This plate closes the rear of a robot's base and carries everything that connects it. Positions from its centre, seen from outside, y up:

- Base: opening 124 × 156 mm, M4 threads at x = ±69, y = 0 and ±86, gasket between; box 168 mm wide.
- Power connector at (42, 7): cut-out 35 × 112 mm, four M4 on 32 × 130 mm. A 108-pole plug is pushed in and pulled out here.
- Two air fittings, M10 × 1, at (4, 66) and (4, 44).
- Push button, 16 mm barrel, at (-44, 33).
- Rotary switch at (-44, 62): 10 mm bush, seven positions 30° apart, and a 2.8 mm peg 1.8 mm high, 10.5 mm below the bush, against turning.
- Inside: a circuit board on four 4.2 mm posts, 52 × 82 mm apart, centred at (-28, -25); an M4 earth screw at (12, -66) that needs bare metal.

Nothing behind the plate can be held with a spanner once wired. 400 a year.

Most fittings have to screw straight into the plate, so it must hold threads. Steel S235, 4 mm thick, gives M4 one diameter and the M10 × 1 fittings four turns.

The outline is 152 × 186 mm with R5 corners, 14 mm or more beyond the opening on each side, for gasket and screws. The laser cuts it with the connector's window and the round holes for button and switch, 0.2 mm over their barrels.

The mill does what a laser can't: a blind hole for the switch's peg, so the front stays closed, seven shallow marks on a 24 mm circle for its pointer, and a seat 0.2 mm deep on the inside for the earth tag. Threads are drilled and tapped in a jig. The plate is painted, but for the earth seat.

The model, in OpenSCAD:

```openscad
// Connector plate.

$fn = 96;

CLEARANCE = 4.5;  // M4
PANEL = [152, 186];
PANEL_R = 5;
PANEL_T = 4;
PANEL_SCREWS = [138, 172];
EARTH_SEAT = 0.2;  // a bare seat is milled so deep into the connector plate
BOARD_HOLES = [52, 82];
STANDOFF_D = 4.2;
INLET_CUT = [35, 112];
INLET_SCREWS = [32, 130];
BUTTON_BARREL = 16;  // barrel thread, major diameter
SELECTOR_BUSH_D = 10;
SELECTOR_KEY_X = 10.5;  // the peg that keeps it from turning
SELECTOR_KEY_D = 2.8;
SELECTOR_KEY_H = 1.8;
SELECTOR_STEP = 30;  // off, then J1 to J6
SELECTOR_WAYS = 7;
MARK = [24, 2, 0.5];  // circle diameter, mark diameter, depth

INLET_AT = [42, 7];  // this and the next five: on the connector plate
AIR_INLETS = [[4, 66], [4, 44]];
BUTTON_AT = [-44, 33];
SELECTOR_AT = [-44, 62];
PANEL_EARTH_AT = [12, -66];
BOARD_AT = [-28, -25];

EARTH_M = 4;  // threads are drawn at their major diameter
INLET_M = 4;
AIR_M = 10;
eps = 0.2;

module grid(size, rows = 2) {
    for (side = [1, -1], k = [0 : rows - 1])
        translate([side * size[0] / 2, size[1] * (k / (rows - 1) - 0.5)])
            children();
}

module rounded(size, radius) {
    offset(r = radius)
        square([size[0] - 2 * radius, size[1] - 2 * radius], center = true);
}

module panel_outline() {
    difference() {
        rounded(PANEL, PANEL_R);
        translate(INLET_AT) {
            rounded(INLET_CUT, 2);
            grid(INLET_SCREWS) circle(d = INLET_M);
        }
        translate(BUTTON_AT) circle(r = BUTTON_BARREL / 2 + 0.1);
        translate(SELECTOR_AT) circle(r = SELECTOR_BUSH_D / 2 + 0.1);
        grid(PANEL_SCREWS, 3) circle(d = CLEARANCE);
        translate(PANEL_EARTH_AT) circle(d = EARTH_M);
        for (place = AIR_INLETS)
            translate(place) circle(d = AIR_M);
        translate(BOARD_AT) grid(BOARD_HOLES) circle(d = STANDOFF_D);
    }
}

// The bare seat of the earth tag, milled into the back
module earth_seat() {
    translate([PANEL_EARTH_AT[0], PANEL_EARTH_AT[1] + 6, EARTH_SEAT - 1])
        linear_extrude(1)
            rounded([12, 26], 5.9);
}

// The blind hole for the selector's peg, from the back
module selector_peg() {
    translate([SELECTOR_AT[0], SELECTOR_AT[1] - SELECTOR_KEY_X, -eps])
        cylinder(d = SELECTOR_KEY_D + 0.3, h = SELECTOR_KEY_H + 0.2 + eps);
}

// The pointer's marks, in the front
module selector_marks() {
    translate([SELECTOR_AT[0], SELECTOR_AT[1], PANEL_T - MARK[2]])
        for (k = [0 : SELECTOR_WAYS - 1])
            rotate([0, 0, 180 - SELECTOR_STEP * k])
                translate([MARK[0] / 2, 0, 0])
                    cylinder(d = MARK[1], h = MARK[2] + eps);
}

difference() {
    linear_extrude(PANEL_T) panel_outline();
    earth_seat();
    selector_peg();
    selector_marks();
}
```
